The turning output of a robot's elbow joint; it joins the reducer to the forearm. Depths are from its outer face.

- Forearm: a collar of 65 mm bore covers the first 8 mm. It has eight countersunk M3 holes at 4.1 mm depth, and a slot for a 3 mm pin midway between two of them.
- A fixed housing begins at 8.5 mm. Its seal, for a 35 mm shaft, lies from there to 12.5 mm.
- Bearing: 30 mm bore, from 12.5 to 22.5 mm. A steel washer behind it must clamp its inner ring.
- Reducer shaft: threaded from 28 to 34 mm depth for six M5 x 25 screws on a 19 mm circle, which also clamp the washer and the reducer's cup. Its 11 mm spigot reaches up to 18 mm depth. A 2 mm dowel at 10.5 mm radius sets the angle. It stands midway between two screws, in line with the forearm's slot, and reaches up to 20 mm depth.
- Wires with 6 mm plugs pass through the centre, in a pressed-in bush for an 8 mm hole, 9 mm long.
- Torque: up to 42 N m.
- Grease inside, steam outside. 60 a year.

Everything here is concentric, so I turn it from 7075-T6 bar, with the bearing seat, seal track and spigot all on one axis.

The spigot is 64.93 mm, a sliding fit in the collar. Eight radial M3 threads hold it: 42 / (8 × 0.0325) = 162 N each. A 3 mm hole takes the clocking pin.

Behind it the seal runs on a 35 mm track. Rubber would wear bare aluminium, so the part is hard-anodised. The coating adds some 0.03 mm to an outer diameter and takes as much off a bore, so I turn hub, track and spigot that much smaller and the 8 and 11 mm bores that much larger, and have the threads and pin holes masked. The bearing hub is 29.99 mm and ends at 22.4 mm depth, 0.1 short of the ring, so the washer presses on the ring first. Flange sealant on the faces of washer and cup, and thread locker on the M5 screws, keep the grease from coming out through the screw holes.

The M5 heads sink into a pocket 29 mm wide and 8.5 mm deep, clear of the forearm. Between pocket and seal track this leaves a 3 mm wall, the thinnest ring. In torsion it sees 42,000 / 4,450 = 9 MPa.

An 8 mm bore takes the bush that passes the plugs, and opens to 11 mm at the rear for the shaft's spigot.

The part in CadQuery (millimetres):

```python
"""Elbow output flange. Its axis is z; the outer face lies at z = 50 and looks to +z."""

import math
import cadquery as cq

SLIP = 0.07
PILOT = 0.01
SEAM_GAP = 0.5
COLLAR_STEP = 1.5
WASHER_T = 2
TUBE_BORE_R = 4
CABLE_BUSH_L = 9
CLOCK_PIN = 3
CUP_SCREW_L = 25
CLOCK_HOLE = 7
CUP_PIN = 2
CUP_PIN_HOLE = 4
HUB_SHORT = 0.1

# Elbow
r, out = 37.5, 50
collar, spigot_r, screws, seam_m, seam_l = 8, 32.5, 8, 3, 8
lip = 4
roller_bore, roller_w, seal_bore = 30, 10, 35
boss_bore, boss_t, clamp_t = 11, 3.5, 6
cup_screws, cup_r, cup_m = 6, 9.5, 5

PITCH = {2: 0.4, 2.5: 0.45, 3: 0.5, 4: 0.7, 5: 0.8, 6: 1, 8: 1.25}
CLEARANCE = {2: 2.4, 2.5: 2.9, 3: 3.4, 4: 4.5, 5: 5.5, 6: 6.6, 8: 9}
HEAD_D = {2: 3.8, 2.5: 4.5, 3: 5.5, 4: 7, 5: 8.5, 6: 10, 8: 13}
DOWEL_PLAY = 0.1

# The levels (z) of the stack, worked out from the outer face inward
front = out - collar - SEAM_GAP
lip_end = front - lip
hub_end = lip_end - roller_w
cup_floor = hub_end - WASHER_T
seam_screw_z = -collar / 2 - 0.1
seam_screw_top = r - COLLAR_STEP - 0.25
clamp_rear = cup_floor - boss_t - clamp_t
cup_seat = clamp_rear + 0.5 + CUP_SCREW_L
pilot_end = cup_seat - CABLE_BUSH_L - 0.5
cup_pin_r = cup_r + 1


def outline(points):
    """The corners of a closed outline. A third number at a corner is its chamfer."""
    plain = []
    for k, (u, v, *cut) in enumerate(points):
        if cut:
            for near in (points[k - 1], points[(k + 1) % len(points)]):
                share = cut[0] / math.dist((u, v), near[:2])
                plain.append((u + (near[0] - u) * share, v + (near[1] - v) * share))
        else:
            plain.append((u, v))
    return plain


def tap_drill_depth(m, depth):
    return depth + 3 * PITCH[m]


def output_flange_section():
    """The hub is shorter than the roller bearing's inner ring, so that the cup's screws clamp that ring through the washer."""
    back, hub, end = out - collar, (roller_bore - PILOT) / 2, hub_end + HUB_SHORT
    pocket = cup_r + HEAD_D[cup_m] / 2 + 0.75
    return [
        (boss_bore / 2, end, 0.3),
        (hub, end, 0.5),
        (hub, lip_end),
        (seal_bore / 2, lip_end, 0.4),
        (seal_bore / 2, back),
        (spigot_r - SLIP / 2, back, 0.3),
        (spigot_r - SLIP / 2, out, 0.6),
        (pocket, out, 0.5),
        (pocket, cup_seat),
        (TUBE_BORE_R, cup_seat, 0.4),
        (TUBE_BORE_R, pilot_end + 0.5),
        (boss_bore / 2, pilot_end + 0.5),
    ]


piece = (
    cq.Workplane("XZ")
    .polyline(outline(output_flange_section()))
    .close()
    .revolve(360, (0, 0, 0), (0, 1, 0))
)

# Depth of the radial threads in the spigot
seam_thread = seam_l - (seam_screw_top - spigot_r) + 1.5 * PITCH[seam_m]
seam_origin = (spigot_r, 0, out + seam_screw_z)

thread = cq.Workplane("YZ", origin=seam_origin).circle(seam_m / 2).extrude(-seam_thread)
tap_drill = (
    cq.Workplane("YZ", origin=seam_origin)
    .circle((seam_m - PITCH[seam_m]) / 2)
    .extrude(-tap_drill_depth(seam_m, seam_thread))
)
seam_hole = thread.union(tap_drill)
for k in range(screws):
    piece = piece.cut(seam_hole.rotate((0, 0, 0), (0, 0, 1), 360 * (k + 0.5) / screws))

clock_hole = cq.Workplane("YZ", origin=seam_origin).circle(CLOCK_PIN / 2).extrude(-CLOCK_HOLE)
piece = piece.cut(clock_hole)

# The cup's screws straddle the x axis
piece = (
    piece.faces(">Z")
    .workplane(origin=(0, 0, out))
    .polarArray(cup_r, 180 / cup_screws, 360, cup_screws)
    .hole(CLEARANCE[cup_m], out - hub_end)
)

# Where the dowel that clocks shaft, cup and washer enters the flange
cup_pin_hole = (
    cq.Workplane("XY", origin=(cup_pin_r, 0, hub_end + HUB_SHORT))
    .circle((CUP_PIN + DOWEL_PLAY) / 2)
    .extrude(CUP_PIN_HOLE)
)

result = piece.cut(cup_pin_hole)
```
